Back half and frame of a ceiling winch. Millimetres from the case axis, Y up, Z from the back face.

- Cover: rim Z=23, radius 40, flat Y=38.4; 1.5×20 hinge pin at X=−41.9, Z=19.5, through a 10 wide knuckle; latch tongue 8.4 wide at X=40, down to Z=8.5, barb at Z=15.75.
- Deck: 2×6 screws at radius 34, 37°/143°/250°, Z=20.5.
- Board: same screws at (32,−1.5), (13,−22), Z=6.6; slider at −41.5°, Z=4.4; receiver X=12, Z=12.4, facing down.
- Motor: 20×15×25 from X=−6.5, at Y=20.5, Z=9.7; shaft end X=−16, thrust 5 N.
- Axles: 2×18 at (−13,−10), (−13,12.5); hubs from Z=5.3, 7.6. Drum flange 28; its 0.8 line goes slack.
- Eyelet: 4.5, X=0, Z=9.3.
- Ceiling block: underside Y=38.8; slot 15.4×1.8 from Y=39.8, neck 11.6, Z=4 to 32.4, catch Z=23.

Loads: 20 N down, 8 N any way at the eyelet. 60,000 yearly.

So many seats in one piece call for a moulding. ABS is tough enough for the foot and latch. The wall is 1.6 mm, everything inside draws toward the front, and slides form the side holes, hinge lugs and latch window.

The foot is two rails with wings 15 mm across and 1.6 mm thick. Ears at its tail stop it in the block. A rib under each rail ties the top wall to the back, because 8 N at the eyelet has a lever of 77 mm to the block. I expect up to 24 MPa at the foot's corners, to be tested.

The motor lies in two saddles between end forks. Its shaft end meets a rib braced from behind, which takes the 5 N thrust. A ring wall stands 0.4 mm outside the drum flange over 256°, so 0.8 mm line can't slip past it. The other 104° is open for the line to leave by; whether slack gets over the flange there is to be tested. The tall deck posts are cored from the back to keep their sections thin. The latch's keeper bridges the notch and leaves a window for a fingertip.

The part in CadQuery (millimetres):

```python
"""Rear shell."""

from math import cos, radians, sin, tan
import cadquery as cq

draft, rib_draft, boss_draft = 1, 0.5, 0.7
lead_in = 0.3
slip_play = 0.1
root_r = 0.4  # at the foot of ribs and bosses
case_r = 40
seam_z = 23
wall = 1.6
flat_y = 38.4
back_edge_r = 2.2
keeper_x, keeper_w, keeper_foot_w, keeper_l, keeper_slope = 41.6, 12, 16, 16, 3
bridge_l, latch_window_l = 7, 8
nub_x, nub_w, nub_l = 41, 8, 2.5
tongue_w = 8.4
tongue_gap = 0.25
notch_w, notch_z = tongue_w + 0.7, seam_z - bridge_l - latch_window_l
hinge_x, hinge_z, knuckle_r = -41.9, 19.5, 1.8
knuckle_w, lug_w, hinge_gap, lug_play = 10, 4.8, 0.2, 0.15
hinge_pin_d, hinge_pin_l = 1.5, 20  # ISO 8742: its grooved middle grips the knuckle, and its ends turn in the lugs
block_w = 19
block_l = 30
block_h = 3.9
block_gap = 0.4
mount_z = 19  # middle of the ceiling block, from the back face
foot_w, foot_l, foot_t, neck_w, channel_w = 15, 26, 1.6, 11, 6.6
foot_nose_side, catch_t, ear_t, land_w = 1, 1, 1.3, 18.4
foot_rib_pitch, foot_rib_t, foot_rib_h = 8.8, 1.3, 4.5
lip_t = 1
block_y = flat_y + block_gap
foot_y, catch_y = block_y + lip_t, flat_y + 0.3
tail_z = mount_z - block_l / 2 - 0.1
worm_module = 0.5
worm_pitch_d = 6
wheel_teeth = 20
mesh_at = 6.5
gear_module = 0.75
pinion_teeth = 12
gear_teeth = 48
drum_x, drum_y = -13, -10
idler_y = drum_y + gear_module * (pinion_teeth + gear_teeth) / 2
motor_y, motor_z = idler_y + (worm_module * wheel_teeth + worm_pitch_d) / 2, 9.7
wheel_z = 7.6
end_play = 0.2
axle_d = 2
axle_z = wall
axles = [(drum_x, drum_y), (drum_x, idler_y)]
spool_w = 8
spool_z = 5.3
flange_d = 28
web_z = spool_z + spool_w
line_z = spool_z + spool_w / 2
guard_gap, guard_t, guard_start, guard_arc, guard_end_r = 0.4, 1.25, -12, 256, 0.9
eyelet_d = 4.5
eyelet_hole_d = eyelet_d + 0.25
can_d, can_flats, can_l = 20, 15, 25
nose_d = 6
nose_l = 1.6
tail_d = 10
shaft_l = 9.5
motor_x = drum_x + mesh_at  # front face of the can
seat_play, thrust_gap, rib_t, thrust_rib_w = 0.1, 0.1, 1.2, 5
saddle_xs = (motor_x + 6, motor_x + 19)
deck_z = 20.5
screw_l = 6
pilot_d = 1.6
boss_d = 4.6
post_r, post_angles, post_core_d, post_core_l = 34, (37, 143, 250), 2.4, 12.5
posts = [(post_r * cos(radians(a)), post_r * sin(radians(a))) for a in post_angles]
board_z = 6.6
board_t = 1
board_screws, board_rest = [(32, -1.5), (13, -22)], (10.5, -7)
switch_angle, switch_notch_w, switch_notch_h = -41.5, 7, 5.9
switch_r = 34.8
switch_w = 4.4
receiver_at, receiver_lens_h, window_d = (12, -32.5), 4.8, 6


def level(z, x=0, y=0):
    return cq.Workplane("XY", origin=(x, y, z))


def slope(angle):
    return tan(radians(angle))


def cone(x, y, z, bottom_r, top_r, height):
    return cq.Workplane(obj=cq.Solid.makeCone(bottom_r, top_r, height, cq.Vector(x, y, z)))


def feet(part, z):
    """The edges at which ribs and bosses stand on the largest face at that height."""
    floors = part.faces("|Z").filter(lambda face: abs(face.Center().z - z) < 0.01).vals()
    floor = max(floors, key=lambda face: face.Area())
    return [edge for wire in floor.innerWires() for edge in wire.Edges()]


def shell_body(inset=0):
    """The rear half of the case as a solid; with an inset, the room inside it."""
    lean = (seam_z - inset) * slope(draft)

    def section(plane, start, reach):
        return cq.Workplane(plane).polyline([(start, seam_z), (reach, seam_z), (reach - lean, inset), (start, inset)]).close()

    body = section("XZ", 0, case_r - inset).revolve(360, (0, 0, 0), (0, 1, 0))
    body = body.faces("<Z").edges().fillet(back_edge_r - inset)
    flat = section("YZ", -2 * case_r, flat_y - inset).extrude(2 * case_r, both=True)
    flat = flat.faces("<Z").edges(">Y").fillet(back_edge_r - inset)
    return body.intersect(flat)


def keeper_outline(depth):
    """The keeper's section that far behind the seam, flared into the rim."""
    lean = depth * slope(draft)
    z = seam_z - depth
    side = [(case_r - 1.6 - lean, keeper_foot_w / 2 + 1 - lean), (case_r - 0.1 - 2 * lean, keeper_w / 2 + 0.7 - lean), (keeper_x - depth * slope(keeper_slope), keeper_w / 2 - 0.1 - lean)]
    points = [(x, -y, z) for x, y in side] + [(x, y, z) for x, y in side[::-1]]
    outline = cq.Wire.makePolygon(points, close=True)
    outline = outline.fillet2D(3, sorted(outline.Vertices(), key=lambda v: v.X)[2:4])
    return outline.fillet2D(0.6, sorted(outline.Vertices(), key=lambda v: v.X)[-2:])


def latch_notch():
    """The gap in the rim, under the keeper, in which the tongue lies."""
    notch = level(seam_z, case_r + tongue_gap + 0.05 - 2).rect(4, notch_w).extrude(notch_z - seam_z, taper=rib_draft)
    # Lead-in for the tongue, which comes in on an arc and hangs a little low
    mouth = level(seam_z, case_r + tongue_gap + 0.4 - 2).rect(4, notch_w + 0.7).extrude(-1, taper=25)
    return notch.union(mouth)


def latch_window(reach):
    """The keeper's window, in which a fingertip reaches the tongue's pad."""
    return level(notch_z, case_r - 0.5).box(reach, notch_w, latch_window_l, centered=(False, True, False))


def switch_notch():
    """The opening in the back edge, in which a fingernail gets at either side of the power slider."""
    notch = level(0, switch_r + switch_w / 2 + 0.1).rect(5, switch_notch_w, centered=(False, True))
    return notch.extrude(switch_notch_h, taper=draft).rotate((0, 0, 0), (0, 0, 1), switch_angle)


def foot_section(along, side=0, thin=0):
    """The T of the mounting foot that far in front of its tail; side and thin narrow it to a lead-in."""
    lean = along * slope(rib_draft)
    neck, wing, low, high = neck_w / 2 - lean - side, foot_w / 2 - lean - side, foot_y + lean + thin, foot_y + foot_t - lean - thin
    half = [(neck, flat_y - 1), (neck, low), (wing, low), (wing, high)]
    z = tail_z + along
    section = cq.Wire.makePolygon([(x, y, z) for x, y in half] + [(-x, y, z) for x, y in half[::-1]], close=True)
    return section.fillet2D(root_r, [v for v in section.Vertices() if abs(v.X) < wing - 0.1 and v.Y > flat_y])


def foot_land():
    """The land under the foot's wings, on which the case props itself against the block."""
    lean = (seam_z - tail_z) * slope(rib_draft)
    return (
        level(tail_z, 0, flat_y - 1)
        .rect(land_w, 1.05 + lean, centered=(True, False))
        .workplane(offset=seam_z - tail_z)
        .rect(land_w + 2 * lean, 1.05, centered=(True, False))
        .loft(ruled=True)
    )


def foot_channel():
    """The way between the foot's two rails, from the back face to the seam."""
    width = channel_w + 2 * seam_z * slope(rib_draft)
    return level(0, 0, flat_y - 2).rect(width, 2 * block_h, centered=(True, False)).extrude(seam_z, taper=rib_draft)


def mount_foot():
    """Two rails with a wing each. In front of the seam they taper clear of the block and a floor ties them; the block's finger drops in behind it."""
    shoulder = seam_z - tail_z
    sections = [foot_section(0), foot_section(shoulder), foot_section(foot_l, foot_nose_side, lead_in)]
    foot = cq.Workplane(obj=cq.Solid.makeLoft(sections, True)).union(foot_land())
    # Ears: the end stop, which also keeps the case from going on backward
    ears = level(tail_z, 0, flat_y - 1).rect(land_w, block_y + block_h - flat_y + 0.5, centered=(True, False))
    foot = foot.union(ears.extrude(-ear_t, taper=draft)).cut(foot_channel())
    # Room for the cover under the floor, and for the finger above it
    flare = 2 * foot_l * slope(rib_draft)
    for y, width, height in ((catch_y - 1, block_w, 2), (catch_y + catch_t + block_h / 2, channel_w, block_h)):
        room = level(seam_z, 0, y).rect(width, height).workplane(offset=foot_l).rect(width + flare, height + flare)
        foot = foot.cut(room.loft(ruled=True))
    return foot


shell = shell_body()

# Keeper of the latch, and the nub behind its window
shell = shell.union(cq.Workplane(obj=cq.Solid.makeLoft([keeper_outline(0), keeper_outline(keeper_l)], True)))
nub = cq.Sketch().rect(3, nub_w).vertices().fillet(0.9)
shell = shell.union(level(notch_z, nub_x - 1.5).placeSketch(nub).extrude(-nub_l, taper=draft))

# Hinge lugs
lugs = (
    level(seam_z, hinge_x - knuckle_r + 3)
    .rarray(1, knuckle_w + 2 * hinge_gap + lug_w, 1, 2)
    .rect(6, lug_w)
    .extrude(hinge_z - knuckle_r - 0.4 - seam_z, taper=rib_draft)
)
shell = shell.union(lugs.faces("<Z").edges("<X").fillet(knuckle_r))

shell = shell.union(mount_foot())
shell = shell.cut(shell_body(wall))
shell = shell.cut(latch_notch())
shell = shell.cut(latch_window(3))

# Posts for deck and board, and bosses for the axles
tops = [(p, deck_z) for p in posts] + [(p, board_z) for p in board_screws]
tops += [(axles[0], spool_z - end_play), (axles[1], wheel_z - end_play)]
for (x, y), top in tops:
    shell = shell.union(cone(x, y, wall, boss_d / 2 + (top - wall) * slope(boss_draft), boss_d / 2, top - wall))
shell = shell.union(cone(*board_rest, wall, 1.1, 1, board_z - wall))
for angle in post_angles:
    rib = (
        level(wall - 0.3, post_r + boss_d / 2 - 0.5)
        .rect(case_r - wall - post_r - 1.2, rib_t + 0.1, centered=(False, True))
        .extrude(deck_z - 3, taper=rib_draft)
    )
    shell = shell.union(rib.rotate((0, 0, 0), (0, 0, 1), angle))

# A rib under each rail of the foot, which ties the top wall to the back
foot_ribs = (
    level(wall - 0.3, 0, flat_y - wall - foot_rib_h)
    .pushPoints([(-foot_rib_pitch / 2, 0), (foot_rib_pitch / 2, 0)])
    .rect(foot_rib_t, foot_rib_h + 0.5, centered=(True, False))
    .extrude(deck_z - wall, taper=rib_draft)
)
shell = shell.union(foot_ribs)

# Ring wall that keeps slack line on the drum; the line runs clear of its round ends, whichever way it is wound
guard_r, guard_top = flange_d / 2 + guard_gap, web_z - guard_gap
lean = (guard_top - wall) * slope(boss_draft)
guard = (
    cq.Workplane("XZ")
    .polyline([(guard_r, wall), (guard_r + guard_t, wall), (guard_r + guard_t - lean, guard_top), (guard_r + lean, guard_top)])
    .close()
    .revolve(guard_arc, (0, 0, 0), (0, 1, 0))
    .rotate((0, 0, 0), (0, 0, 1), guard_start)
    .translate((drum_x, drum_y, 0))
)
shell = shell.union(guard)

# Motor seat: two saddles, a fork at each end, and a braced rib on which the shaft's round end takes the worm's thrust
for x in saddle_xs:
    shell = shell.union(level(wall, x, motor_y).rect(rib_t, can_d + 3).extrude(motor_z - 1.5 - wall, taper=rib_draft))
thrust_x = motor_x - shaft_l - thrust_gap - rib_t / 2
for x, width in ((motor_x - end_play - rib_t / 2, nose_d + 3.6), (motor_x + can_l + end_play + rib_t / 2, tail_d + 4), (thrust_x, thrust_rib_w)):
    shell = shell.union(level(wall, x, motor_y).rect(rib_t, width).extrude(motor_z + 2.6 - wall, taper=rib_draft))
shell = shell.newObject(feet(shell, wall)).fillet(root_r)
brace = level(wall, thrust_x - thrust_rib_w / 2, motor_y).rect(thrust_rib_w, rib_t)
shell = shell.union(brace.extrude(motor_z + 1 - wall, taper=rib_draft))
# Round ends of the ring wall
round_end = cq.Solid.makeCone(guard_end_r, guard_end_r - lean, guard_top - wall)
round_ends = (
    level(wall, drum_x, drum_y)
    .polarArray(guard_r + guard_end_r - 0.15, guard_start, guard_arc, 2)
    .eachpoint(lambda loc: round_end.moved(loc), True)
)
shell = shell.union(round_ends)
motor_plane = cq.Workplane("YZ", origin=(motor_x, motor_y, motor_z))
can = motor_plane.circle(can_d / 2 + seat_play).extrude(can_l)
can = can.intersect(cq.Workplane("YZ", origin=(motor_x, motor_y, motor_z)).rect(2 * can_d, can_flats).extrude(can_l))
shell = shell.cut(can)
for start, d in ((-nose_l, nose_d), (can_l, tail_d)):
    seat = (
        cq.Workplane("YZ", origin=(motor_x + start, motor_y, motor_z))
        .circle(d / 2 + seat_play / 2)
        .extrude(nose_l)
        .polyline([(-d / 2 - seat_play / 2, 0), (d / 2 + seat_play / 2, 0), (d / 2 + lead_in, 3), (-d / 2 - lead_in, 3)])
        .close()
        .extrude(nose_l)
    )
    shell = shell.cut(seat)

# Pilots, axle seats and the coring of the tall posts
for (x, y), top in tops:
    d, bottom = (axle_d + slip_play, axle_z) if (x, y) in axles else (pilot_d, max(top - screw_l, 1))
    shell = shell.cut(level(bottom, x, y).circle(d / 2).extrude(top - bottom))
    shell = shell.cut(cone(x, y, top - lead_in, d / 2, d / 2 + lead_in, lead_in))
for x, y in posts:
    shell = shell.cut(cone(x, y, 0, post_core_d / 2, post_core_d / 2 - post_core_l * slope(boss_draft), post_core_l))

shell = shell.cut(switch_notch())
# Eyelet hole and infrared window
shell = shell.cut(cq.Workplane("XZ", origin=(0, -case_r + 3, line_z)).circle(eyelet_hole_d / 2).extrude(6))
window_origin = (receiver_at[0], -case_r + 6, board_z + board_t + receiver_lens_h)
shell = shell.cut(cq.Workplane("XZ", origin=window_origin).circle(window_d / 2).extrude(6))
hinge_pin = cq.Workplane("XZ", origin=(hinge_x, 0, hinge_z)).circle((hinge_pin_d + lug_play) / 2)
shell = shell.cut(hinge_pin.extrude((hinge_pin_l + 1) / 2, both=True))

result = shell
```
